- Limits the swing of a rocking roller frame on a tracked machine, from the wall beside it.
- All distances are from the wall's outer face, along the pin's axis.
- Wall: 3 mm sheet with a 6.6 mm hole. An M6 × 16 screw comes through from behind; the front can't be reached with a tool.
- Frame plate: from 14.5 to 20.5 mm, with a 17 mm window centred on the pin. Play in the window must be 2.5 mm all round.
- The track's edge runs 24.5 mm out.
- The frame's axle, 16 mm across here, lies 28 mm above the pin.
- Side load: 550 N from the plate when one roller stands on a ridge.
- Spray and grit.
- 600 pieces a year.

A 17 mm window with 2.5 mm of play asks for a 12 mm pin. It must cross the whole plate, so it ends at 21 mm, which is 3.5 mm short of the track.

The wall is thin, and 550 N at 17.5 mm from it tries to tip the pin with 9.6 N m. The root is therefore a foot 24 mm across: with 12 mm from axis to rim, the screw resists that with about 800 N. The foot is 13 mm long and stops 1.5 mm short of the plate, so the free pin is short. Bending there is 550 × 4.5 mm = 2.5 N m, or 16 MPa beside the 6 mm hole.

The M6 thread runs right through, and the screw fills 13 mm of it. Everything lies on one axis, so the pin is turned from 6061 bar and tapped.

CAD program (FreeCAD, mm):

```python
"""Stop pin."""

import FreeCAD as App
import Part
from FreeCAD import Vector

STOP_D = 12
STOP_L = 21
STOP_FOOT = (24, 13)


def section(*corners):
    """Half section of a turned piece through (diameter, z) or (diameter, z, chamfer)."""
    spots, points = [Vector(c[0] / 2, 0, c[1]) for c in corners], []
    for k, c in enumerate(corners):
        if len(c) == 3:
            for e in (spots[k - 1], spots[(k + 1) % len(spots)]):
                points.append(spots[k] + (e - spots[k]).normalize() * c[2])
        else:
            points.append(spots[k])
    return Part.Face(Part.makePolygon(points + [points[0]]))


def make_stop_pin():
    profile = section((6, 0), (STOP_FOOT[0], 0, 0.3), (*STOP_FOOT, 0.5), (STOP_D, STOP_FOOT[1]), (STOP_D, STOP_L, 1), (6, STOP_L))  # M6 through
    return profile.revolve(Vector(0, 0, 0), Vector(0, 0, 1), 360)


result = make_stop_pin()
Part.show(result)
```
